The vertical axis of a gantry is driven by a helical pinion on a horizontal shaft. The far end of that shaft runs in a ball bearing. Something must hold the right distance between the two.

Measured along the shaft from the end face of the pinion's hub:

- Shaft: 25 mm diameter, plain over this length.
- Pinion hub: 45 mm outside diameter, end face at 0.
- Bearing: near face at 67 mm. Its inner ring is 34 mm outside and turns with the shaft; the outer ring stands still.
- The inner ring is pressed on until it meets this part.
- Pinion thrust: up to 2.1 kN along the shaft.
- Speed: about 125 rpm, with rack grease nearby.
- Quantity: 30 a year.

A plain sleeve does both jobs: it is the stop when the bearing is pressed on, and it carries the pinion's thrust afterward. Its length is the 67 mm between hub and ring.

The outside diameter is 32 mm. It has to push on the inner ring only, and that ring ends at 34 mm; anything larger would rub on the stationary outer ring. The bore is 25.4 mm, so the sleeve slides over the shaft by hand and its two end faces do the locating.

That leaves a wall of 3.3 mm and an area of 297 mm². At 2.1 kN the pressure is 7 MPa, so aluminium 6061 is ample and quick to machine. I turn it from bar, bore and faces together, so that the ends are square to the bore.

The model, in CadQuery:

```python
"""Z shaft spacer."""

import cadquery as cq

HUB_L = 14
SHAFT_D = 25
PINION_W = 30
SLEEVE_IN = 96


def spacer(outside, bore, length):
    return cq.Workplane("XY").circle(outside / 2).circle(bore / 2).extrude(length)


length = SLEEVE_IN - PINION_W / 2 - HUB_L

result = spacer(32, SHAFT_D + 0.4, length)
```
